Drivers who have never used our charging post need instructions beside the card reader. Please design the label that carries them and frames the reader.

It goes on the post's flat, powder-coated front face, above the door. Heights are measured up that face from the ground. The doorway ends at 999.5 mm and the roof begins at 1,275 mm. The face is 312.8 mm wide at 1,010 mm and 331.1 mm wide at 1,265 mm, with straight edges between and rounded corners of 3 mm radius at the sides.

The reader's cover is centred 56.5 mm left of the middle and 1,115.5 mm up. It is 142 mm high, 73 mm wide at its middle and 53 mm at its ends, with bowed sides and 14 mm corner radii. It seals on the coated steel, so nothing may lie under it.

Expect sun, rain, cleaning and -30 to +50 °C. There is no load beyond rubbing hands. 2,000 a year.

Self-adhesive polyester film, 0.25 mm thick, suits a flat face: it needs no screws, and so no holes in a wall that must keep water out. A rule die cuts outline and opening in one stroke, which keeps the two in register.

The label is 255 mm high and stays 30 mm inside the face's edges, so it never reaches their bends. Its sides follow the flare, from 252.8 mm wide at the bottom to 271.1 mm at the top; a plain rectangle would show uneven margins. It starts 10.5 mm above the doorway and ends 10 mm below the roof.

The corners have 27 mm radii, as a sharp corner is the first place where film lifts.

The opening repeats the reader cover's outline with 0.3 mm to spare all round. The cover's foam therefore seals on the steel and not on a film edge, and the gap is narrow enough to look closed.

The part in FreeCAD (millimetres):

```python
"""Instruction label. The origin is the middle of its lower edge."""

import math

import FreeCAD as App
import Part
from FreeCAD import Vector

HEIGHT = 1275
FOOT_W, FOOT_D = 240, 200
TOP_W, TOP_D = 332, 270
FLARE = math.degrees(math.atan((TOP_W - FOOT_W) / 2 / HEIGHT))
LEAN = math.degrees(math.atan((TOP_D - FOOT_D) / HEIGHT))
TAPER = math.degrees(math.atan(math.tan(math.radians(FLARE)) * math.cos(math.radians(LEAN))))  # of the front face's edges, in that face
LABEL_FROM, LABEL_H, LABEL_MARGIN, LABEL_R = 1010, 255, 30, 27
FILM = 0.25
READER_AT = (-56.5, 1115.5)
READER_W, READER_END_W, READER_H, READER_R = 73, 53, 142, 14


def front_half(up):
    """Half the front face's width, so far up that face."""
    return FOOT_W / 2 + up * math.tan(math.radians(TAPER))


def barrel_outline(inset=0):
    # Each bowed side is an arc centred beyond the middle
    bow = (READER_W - READER_END_W) / 2
    side_r = ((READER_H / 2) ** 2 + bow ** 2) / (2 * bow)
    side_x = side_r - READER_W / 2

    # Centres of the corner arcs, and the angle where they meet the sides
    y = READER_H / 2 - READER_R
    x = math.sqrt((side_r - READER_R) ** 2 - y ** 2) - side_x
    turn = math.degrees(math.atan2(y, x + side_x))

    half_h = READER_H / 2 - inset
    r = READER_R - inset
    side_r -= inset
    up = Vector(0, 0, 1)
    edges = [
        Part.makeCircle(side_r, Vector(-side_x, 0, 0), up, -turn, turn),
        Part.makeCircle(r, Vector(x, y, 0), up, turn, 90),
        Part.makeLine(Vector(x, half_h, 0), Vector(-x, half_h, 0)),
        Part.makeCircle(r, Vector(-x, y, 0), up, 90, 180 - turn),
        Part.makeCircle(side_r, Vector(side_x, 0, 0), up, 180 - turn, 180 + turn),
        Part.makeCircle(r, Vector(-x, -y, 0), up, 180 + turn, 270),
        Part.makeLine(Vector(-x, -half_h, 0), Vector(x, -half_h, 0)),
        Part.makeCircle(r, Vector(x, -y, 0), up, 270, 360 - turn),
    ]
    return Part.Face(Part.Wire(edges))


low, high = (front_half(up) - LABEL_MARGIN for up in (LABEL_FROM, LABEL_FROM + LABEL_H))
corners = [Vector(-low, 0, 0), Vector(low, 0, 0), Vector(high, LABEL_H, 0), Vector(-high, LABEL_H, 0)]
label = Part.Face(Part.makePolygon(corners + corners[:1])).extrude(Vector(0, 0, FILM))
upright = [e for e in label.Edges if e.BoundBox.ZLength > FILM / 2]
label = label.makeFillet(LABEL_R, upright)

reader = barrel_outline(-0.3).extrude(Vector(0, 0, FILM))
reader.translate(Vector(READER_AT[0], READER_AT[1] - LABEL_FROM, 0))

result = label.cut(reader)
Part.show(result)
```
